This is the fixed contact that a knife blade enters, carrying 30 A. Take the underside of its foot, at the centre, as the datum. The blade is 1.6 mm thick and 11 mm high, with a bevelled lower edge, and pivots 35 mm behind and 20.6 mm up. When shut, it should lie within 6° of level, stopped by its handle, whose foot is 8.7 mm above the blade's centreline and rests on this part. Each side should press on the blade with about 10 N. A #8 screw comes up through the centre and clamps a 1.5 mm copper tongue, 8.9 mm wide, on the foot; the screw's tip stands 4.6 mm up. To keep clear of the next pole the part may be 14.6 mm wide. Yearly need: 100,000.

The blade must be squeezed for years without the grip fading, so this is spring bronze, 0.6 mm thick, cut from 12.7 mm strip and folded across the grain. Two legs give 15.2 mm² of section, or 2 A/mm².

Each leg rises to 25.5 mm, folds over and comes back down as a lip. The fold lengthens the spring within the height, and its rounded crest is the handle's seat. The lips start with 45° ramps that guide the blade in, and end 10 mm up, clear of the tongue and screw. Bends have a 1.2 mm inside radius, twice the thickness.

Coining sets each root 2° inward, so the empty lips press together; the 10 N a side is an estimate to be tested. The legs lean inward by 7.5°, which keeps the part 14.3 mm wide at the foot. The 4.3 mm hole fits the screw closely and so places the jaw in line with the blade.

CAD program (FreeCAD, mm):

```python
"""Jaw."""

import FreeCAD as App
import Part
from FreeCAD import Vector
from math import cos, radians, sin, tan

CLOSE_HOLE = 4.3
JAW_T, JAW_W, JAW_H, JAW_GAP, JAW_LIP_Z, JAW_RAMP, JAW_LEAN = 0.6, 12.7, 25.5, 0.3, 10, 3.1, 7.5
JAW_R = 2 * JAW_T  # crests as round as spring bronze needs
JAW_PEAK = JAW_H - JAW_R - JAW_T + (JAW_R + JAW_T / 2) * (tan(radians(135 - JAW_LEAN) / 2) * cos(radians(JAW_LEAN)) + sin(radians(JAW_LEAN)))
LIP_X = (JAW_GAP + JAW_T) / 2
JAW_LEG = [(LIP_X + JAW_RAMP + (JAW_PEAK - JAW_T / 2) * tan(radians(JAW_LEAN)), JAW_T / 2), (LIP_X + JAW_RAMP, JAW_PEAK), (LIP_X, JAW_PEAK - JAW_RAMP), (LIP_X, JAW_LIP_Z)]


def both_sides(half):
    """A right half and its mirror image, as one row of corners from left to right."""
    return [(-x, *rest) for x, *rest in half[::-1]] + half


def bent(path, thickness, radius):
    """The section of a strip whose middle follows path, bent to an inside radius at each corner."""
    points = [Vector(x, 0, z) for x, z in path]
    middle = radius + thickness / 2
    across = Vector(0, 1, 0)
    sides, starts, ends = [], [], []
    for offset in (-thickness / 2, thickness / 2):
        side = []
        start = points[0] + (points[1] - points[0]).normalize().cross(across) * offset
        starts.append(start)
        for before, corner, after in zip(points, points[1:], points[2:]):
            into = (corner - before).normalize()
            out = (after - corner).normalize()
            turn = into.getAngle(out)
            reach = middle * tan(turn / 2)
            centre = corner + (out - into).normalize() * (middle / cos(turn / 2))
            bend_start = corner - into * reach + into.cross(across) * offset
            bend_end = corner + out * reach + out.cross(across) * offset
            bend_middle = centre + (corner - centre).normalize() * (bend_start - centre).Length
            side.append(Part.LineSegment(start, bend_start).toShape())
            side.append(Part.Arc(bend_start, bend_middle, bend_end).toShape())
            start = bend_end
        end = points[-1] + (points[-1] - points[-2]).normalize().cross(across) * offset
        side.append(Part.LineSegment(start, end).toShape())
        ends.append(end)
        sides.append(side)
    first_end = Part.LineSegment(starts[1], starts[0]).toShape()
    last_end = Part.LineSegment(ends[0], ends[1]).toShape()
    return Part.Face(Part.Wire(sides[0] + [last_end] + sides[1][::-1] + [first_end]))


section = bent(both_sides(JAW_LEG), JAW_T, JAW_R)
section.translate(Vector(0, -JAW_W / 2, 0))
jaw = section.extrude(Vector(0, JAW_W, 0))
jaw = jaw.cut(Part.makeCylinder(CLOSE_HOLE / 2, JAW_T))

result = jaw
Part.show(result)
```
